This part joins a hand pipette's handle to its disposable tip, and houses the piston's seal. Below the end of the handle's spigot (13 mm bore, clamped by an M17 × 1 nut with a 13.7 mm hole), a 9.4 mm seal flange rests at 14.5 mm, held down by the 9 mm blow-out spring, with an O-ring of 1.5 mm cord under it on a 3.4 mm sleeve that must come out with the seal; the 2.85 mm piston reaches 66.8 mm, and the part ends at 111.5 mm. Tips have a 5.2 mm socket that narrows by 0.07 mm per mm, seat 7 mm deep and are pushed on with 35 N; an ejector sleeve of 6 mm bore surrounds the part from 90.5 to 102.5 mm and slides 7 mm down, the last 56 mm enters a 14 mm tube beside the ejector's arm, and all 50,000 a year must bear steam at 121 °C.

Steam at 121 °C and a tight cone ask for a stiff plastic that keeps its shape, so it is moulded in PVDF. The mould parts at the flange, which leaves cone and seal seat without a seam.

The cone is 4.75 mm at its end and has the socket's own taper. Seated 7 mm deep it measures 4.75 + 0.49 = 5.24 mm, a press of 0.04 mm. Near its end 35 N acts on 14.7 mm², or 2.4 MPa.

The O-ring's seat is a 45° cone from 7.7 to 4.8 mm. It squeezes the ring by 16% but has no groove to hold it, so ring and seal lift out together.

Past the seal the bore narrows from 4.8 to 3.9 mm where the piston ends, then to 2 mm. That keeps the air cushion small and the cone's wall thick. Outside, the stem grows from 5.45 mm above the cone to 7.6 mm, and stays under 6 mm wherever the ejector's sleeve runs.

The flange is 15.6 mm across: it passes the nut's thread but not its hole. A 12.8 mm lip centres it in the spigot.

CAD program (CadQuery, mm):

```python
"""Tip holder, upright on the piston's axis: z = 0 lies 12.5 mm above the end of the handle's spigot, and the cone ends at z = -124."""

import cadquery as cq

PLAY = 0.2  # running fits of moulded pieces, on the diameter
LEAD = 1.6
UL_A_TURN = 10
STOP_UL = 110
LIMIT = STOP_UL / UL_A_TURN * LEAD
BLOW_OUT = 4
SPIGOT_L = 12.5
CAGE_BORE = 13
THREAD_Z = 30
WHEEL_H = 16
WHEEL_Z = 65
SCREW_GRIP = 6
SCREW_Z = THREAD_Z - LIMIT
BUSH_FLANGE_H = 1.2
CAL_H = 8.5
CAL_Z = WHEEL_Z + WHEEL_H - CAL_H
CAL_TRAVEL = CAL_Z - WHEEL_Z - SCREW_GRIP  # of the handle's calibration screw, each way; here it only helps to place the piston's end
ROD_Z = SCREW_Z - BUSH_FLANGE_H - CAL_TRAVEL
PISTON_L = 85
SEAL_Z = -27
GLAND_D = 7.7
HOLDER_D, HOLDER_STEP_Z, STEM_D, TIP_Z = 13.4, -31, 7.6, -124
CONE_D, CONE_TAPER, CONE_L = 4.75, 0.07, 10  # tip cone 200
HOLDER_FLANGE_D, HOLDER_FLANGE_H, CHAMBER_D, AIRWAY_D = 15.6, 1.8, 10.4, (4.8, 3.9, 2)


def half_section(*points):
    """An outline in XZ from (radius, z) corners, to revolve."""
    return cq.Workplane("XZ").polyline(points).close()


def holder_bore():
    """From the mouth of the tip holder down to the end of its cone, as (radius, z).

    The blow-out spring presses the O-ring into a 45 degree seat, which lets go of it, so that ring and seal come out on the piston."""
    chamber, gland, (wide, middle, end) = CHAMBER_D / 2, GLAND_D / 2, (d / 2 for d in AIRWAY_D)
    seat = [(gland, SEAL_Z), (wide, SEAL_Z - gland + wide)]
    return [(chamber, 1.5 - SPIGOT_L), (chamber - 0.17, SEAL_Z), *seat, (middle, ROD_Z - BLOW_OUT - PISTON_L), (end, TIP_Z)]


r, lip, flange, foot = HOLDER_D / 2, (CAGE_BORE - PLAY) / 2, HOLDER_FLANGE_D / 2, -SPIGOT_L - HOLDER_FLANGE_H
cone = [(CONE_D / 2 - 0.25, TIP_Z), (CONE_D / 2 + 0.01, TIP_Z + 0.3), ((CONE_D + CONE_TAPER * CONE_L) / 2, TIP_Z + CONE_L)]
holder = half_section(
    *holder_bore(), *cone, (STEM_D / 2, HOLDER_STEP_Z - 1), (r - 0.2, HOLDER_STEP_Z), (r, foot),
    (flange, foot), (flange, -SPIGOT_L), (lip, -SPIGOT_L), (lip, 1.5 - SPIGOT_L),
).revolve(360, (0, 0, 0), (0, 1, 0))

result = holder
```
